Fifty times a year we need the fixed root that carries a robotic hand's thumb. Datum: the thumb's knuckle pin, z toward the thumb's tip, y toward the palm side of the hand.

The palm offers a flat seat on its back at y -4.5, with a ledge at x -4.85, and a flat on its edge at z -14, square to the thumb. Two 2.2 mm tapping screws come through the palm along y, at x 0, z -18.5 and -30.5, and reach 6.8 mm past the seat.

The thumb's first bone has a fork with a 9.9 mm slot and 8 mm radius, on a 2 mm pin fixed in the fork. Its bending axis is rolled 50° about z toward the fingers, and it bends 90°. Seen in that rolled frame, a 0.5 mm tendon rises out of the edge flat and passes the pin 5.4 mm to the palm side, pulling up to 90 N. A 1.5 mm elastic cord passes 2.8 mm to the back, and needs an adjustable anchor here.

The tendon pulls the thumb down onto the palm's edge. The knuckle's head therefore stands on that edge with a flat foot at z -14, and the screws need not carry the 90 N in shear.

Behind the head, a flat sole lies along the palm's back to z -52.5. It takes both screws in blind pilot holes 7.6 mm deep. The sole follows the palm while the head is rolled 50°, so one solid piece joins the two directions without a further joint.

The tongue is 9.4 mm wide, for 0.25 mm play a side in the fork. The tendon passes under a lip of 3.25 mm radius, which bends its centreline to 3.5 mm, and the hub is a cam that lengthens the cord's arm as the thumb bends. The cord's screw enters from the -x side, because the shank covers the other.

It is printed solid in PETG, lying on its side, so that the sole and the head's cheeks need no support. The shank needs some, since the rolled head stands out past its flat side. The knuckle's bore and the cord screw's pilot are drilled in a jig.

The part in FreeCAD (millimetres):

```python
"""Thumb base. Its flat sole lies in a pocket across the back of the palm, and its rolled head reaches round the palm's edge."""

import math
import FreeCAD as App
import Part
from FreeCAD import Vector

# the thumb's knuckle
RADIUS, TONGUE, ARM, CORD, CAM = 8, 9.4, 5.4, 2.8, (0.8, 2.2)
BEND = 90  # range of each joint; about 3 degrees further the fork's floor meets the tongue
TONGUE_BORE = 2.1
ROLL_PLAY = 0.3
CHANNEL_D, BORE_D, GROOVE_W = 1.6, 1.8, 2  # tendon's channel in a bone; round ways of cord and tendon
LIP_R = 3.5
CLAMP_L = 6
CLAMP_PILOT = 1.6
CLAMP_BOSS = 3.8
CLAMP_ROOM = 4.2
CLAMP_SEAT, CLAMP_DRILLED = 4.9, 0.5  # the pilot hole's mouth and end, before and past the cord's axis
TAIL_ANGLE = 45
TAIL_CLAMP = 2.8
TAIL_L = 11
TENDON_D, CORD_D = 0.5, 1.5
THUMB_Y, THUMB_ROLL = 1, 50  # the thumb is rolled toward the fingers, so that its pad meets the side of the closed index tip
BASE_W = TONGUE
THUMB_ROWS = [(-52.5, 2.2, 4.4, -11, -4, 3, 0), (-50.5, 0.4, 5, -12, -3.6, 4, 0), (-42.5, -3.6, 5.1, -13.2, -3.2, 4, 0), (-35, -5.1, 5.1, -14, -2.8, 4, 0),
              (-22, -5.2, 5.2, -14.4, -1.5, 4, 0), (-14, -5.2, 5.2, -13.8, 0.5, 4, 0), (-8.5, -5.2, 5.2, -10, 2, 4, 0)]
THUMB_HEAD = 14  # knuckle to the flat on the palm's edge that takes the tendon's pull
THUMB_SCREWS = (-18.5, -30.5)
THUMB_PILOT_L = 7.6
PLATE_T = 7
SMALL_PILOT = 1.75
LEAD_IN = 0.3


def rod(a, b, d, past=0):
    way = (b - a).normalize()
    return Part.makeCylinder(d / 2, (b - a).Length + 2 * past, a - way * past, way)


def slab(x, y, z):
    """A block between two values on each axis."""
    return Part.makeBox(x[1] - x[0], y[1] - y[0], z[1] - z[0], Vector(x[0], y[0], z[0]))


def polygon(points):
    """The edges through points of y and z."""
    return Part.makePolygon([Vector(0, y, z) for y, z in points]).Edges


def arc(y, z, r, start, end):
    """An arc round y and z, between two angles from Y toward Z."""
    turns = [math.radians(a) for a in (start, (start + end) / 2, end)]
    return Part.Arc(*(Vector(0, y + r * math.cos(a), z + r * math.sin(a)) for a in turns)).toShape()


def across(edges, width):
    """A profile in Y and Z, extruded to both sides of X = 0."""
    face = Part.Face(Part.Wire(edges))
    face.translate(Vector(-width / 2, 0, 0))
    return face.extrude(Vector(width, 0, 0))


def turned(wall, at, way):
    """A round solid from points of radius and height, with its axis from at along way."""
    points = [Vector(r, 0, z) for r, z in wall]
    solid = Part.Face(Part.makePolygon(points + points[:1])).revolve(Vector(0, 0, 0), Vector(0, 0, 1), 360)
    return solid.transformed(App.Placement(at, App.Rotation(Vector(0, 0, 1), way)).toMatrix())


def bore(at, way, d, depth, lead=LEAD_IN):
    """A hole from at along way, with a lead-in at its mouth."""
    return turned([(0, -0.2), (d / 2 + lead + 0.2, -0.2), (d / 2, lead), (d / 2, depth), (0, depth)], at, way)


def row_at(rows, z):
    """The row at z, on curves that pass through the given rows and never overshoot them."""
    rates = [[(v - u) / (b[0] - a[0]) for u, v in zip(a, b)] for a, b in zip(rows, rows[1:])]
    slopes = [rates[0], *([2 * p * q / (p + q) if p * q > 0 else 0 for p, q in zip(a, b)] for a, b in zip(rates, rates[1:])), rates[-1]]
    k = max(i for i in range(len(rows) - 1) if i == 0 or rows[i][0] <= z)
    h = rows[k + 1][0] - rows[k][0]
    t = (z - rows[k][0]) / h
    return [(1 + 2 * t) * (1 - t) ** 2 * a + t * (1 - t) ** 2 * h * p + t * t * (3 - 2 * t) * b + t * t * (t - 1) * h * q
            for a, b, p, q in zip(rows[k], rows[k + 1], slopes[k], slopes[k + 1])]


def outline(z, left, right, back, front, fullness, valley, count=28):
    """A rounded section at z. fullness: 2 an ellipse, 6 nearly square; valley sinks the middle of its back, which leaves two lobes."""
    points = []
    for k in range(count):
        turn = math.pi / 4 + 2 * math.pi * k / count
        u, v = math.cos(turn), math.sin(turn)
        r = (abs(u) ** fullness + abs(v) ** fullness) ** (-1 / fullness)
        sunk = 1 - (v < 0) * valley * math.exp(-(r * u / 0.42) ** 4)
        points.append(Vector((left + right) / 2 + r * u * (right - left) / 2, (back + front) / 2 + r * v * sunk * (front - back) / 2, z))
    curve = Part.BSplineCurve()
    curve.interpolate(Points=points, PeriodicFlag=True, Parameters=[float(k) for k in range(count + 1)])
    return Part.Wire([curve.toShape()])


def lofted(rows, count=22):
    """A smooth solid along Z through the rows; its sections stand closer toward the ends."""
    first, last = rows[0][0], rows[-1][0]
    shares = [0.25 * k / count + 0.75 * (1 - math.cos(math.pi * k / count)) / 2 for k in range(count + 1)]
    return Part.makeLoft([outline(*row_at(rows, first + (last - first) * s)) for s in shares], True, False, False, 8)


def tongue(shank, edge):
    """The head of the joint. Its beak on the back meets the floor of the next fork when the digit is straight."""
    r = RADIUS - ROLL_PLAY
    top = math.radians(75)
    head = across([*polygon([(-r, RADIUS - r / 2), (-r, -shank), (r, -shank), (r, 0)]),
                   arc(0, 0, r, 0, 75),
                   *polygon([(r * math.cos(top), r * math.sin(top)), (-r / 2, RADIUS)]),
                   arc(-r / 2, RADIUS - r / 2, r / 2, 90, 180)], TONGUE)
    sides = [e for e in head.Edges if abs(e.CenterOfMass.x) > TONGUE / 2 - 0.01]
    return head.makeFillet(edge, [e for e in sides if e.CenterOfMass.z > -shank + 0.1])


def groove():
    """The slit round a tongue's hub. The hub is a cam: as the joint bends, the cord's arm grows with the tendon's."""
    back, palm_side = CORD_D / 2 - CORD, ARM - TENDON_D / 2
    y, z = CAM
    r = y - back
    wide, high = 1.5 * RADIUS, RADIUS + ROLL_PLAY
    return across([*polygon([(-wide, -high), (back, -high), (back, z)]),
                   arc(y, z, r, 180, 0),
                   *polygon([(y + r, z), (palm_side, z), (palm_side, -high), (wide, -high), (wide, high), (-wide, high), (-wide, -high)])], GROOVE_W)


def tongue_bore():
    """The pin's hole, with a lead-in at both mouths."""
    r, lead = TONGUE_BORE / 2, 0.3
    wall = [(0, -0.2), (r + lead + 0.2, -0.2), (r, lead), (r, TONGUE - lead), (r + lead + 0.2, TONGUE + 0.2), (0, TONGUE + 0.2)]
    return turned(wall, Vector(-TONGUE / 2, 0, 0), Vector(1, 0, 0))


def tendon_channel(start, end):
    """The tendon's channel, between two heights. Under the round lip its floor rises to the hub, so that a line threads through."""
    under_lip = -(RADIUS + ROLL_PLAY + LIP_R * math.sin(math.radians(BEND / 2)))
    floor = ARM + TENDON_D / 2 - CHANNEL_D
    y, r = ARM + LIP_R, LIP_R - TENDON_D / 2
    turn = math.asin((end - under_lip) / r)
    return across([*polygon([(y - r, under_lip), (y - r, start), (floor, start), (floor, under_lip),
                             (ARM - TENDON_D / 2, end), (y - r * math.cos(turn), end)]),
                   arc(y, under_lip, r, 180 - math.degrees(turn), 180)], CHANNEL_D)


def cord_tail(length):
    """A point of the cord in a base, so far from the floor of the knuckle's groove."""
    return Vector(0, -CORD, -RADIUS) + App.Rotation(Vector(1, 0, 0), -TAIL_ANGLE).multVec(Vector(0, 0, -length))


def base_clamp():
    """The seat of the cord's screw in a base. The thumb's lies on -X, since its shank covers the other side."""
    return cord_tail(TAIL_CLAMP) + Vector(-CLAMP_SEAT, 0, 0)


def clamp_boss(seat):
    return rod(seat, Vector(0, seat.y, seat.z), CLAMP_BOSS)


def clamp_hole(seat):
    """Room for the head, and the pilot hole. That ends at the far wall of the cord's bore, which is the clamp's anvil."""
    pilot, room, drilled = CLAMP_PILOT / 2, CLAMP_ROOM / 2, CLAMP_SEAT + CLAMP_DRILLED
    wall = [(0, -CLAMP_L), (room, -CLAMP_L), (room, 0), (pilot + 0.3, 0), (pilot, 0.3), (pilot, drilled), (0, drilled + 0.6 * pilot)]
    return turned(wall, seat, Vector(1, 0, 0))


def tail_bore():
    return rod(cord_tail(0), cord_tail(TAIL_L), BORE_D, 0.5)


THUMB_SOLE = -PLATE_T / 2 - THUMB_Y


def rolled(shape):
    return shape.rotated(Vector(0, 0, 0), Vector(0, 0, 1), -THUMB_ROLL)


def thumb_head():
    """The thumb's knuckle stands on the palm's edge."""
    corner = (-RADIUS, -THUMB_HEAD)
    bevel = across(polygon([corner, (2 - RADIUS, -THUMB_HEAD), (-RADIUS, 1 - RADIUS), corner]), 2 * BASE_W)
    return tongue(THUMB_HEAD, 1.5).cut(bevel)


foot = -THUMB_HEAD
part = lofted(THUMB_ROWS, 16)
part = part.common(slab((-BASE_W / 2, BASE_W / 2), (-20, 20), (-100, 100)))
part = part.cut(slab((-BASE_W, BASE_W), (THUMB_SOLE, BASE_W), (-60, foot)))
part = part.fuse(rolled(thumb_head()))
part = part.fuse(rolled(clamp_boss(base_clamp()))).removeSplitter()
for feature in (groove(), tongue_bore(), tendon_channel(foot - 0.1, 0.1 - RADIUS - ROLL_PLAY), tail_bore(), clamp_hole(base_clamp())):
    part = part.cut(rolled(feature))
for z in THUMB_SCREWS:
    part = part.cut(bore(Vector(0, THUMB_SOLE, z), Vector(0, -1, 0), SMALL_PILOT, THUMB_PILOT_L))

result = part.removeSplitter()
Part.show(result)
```
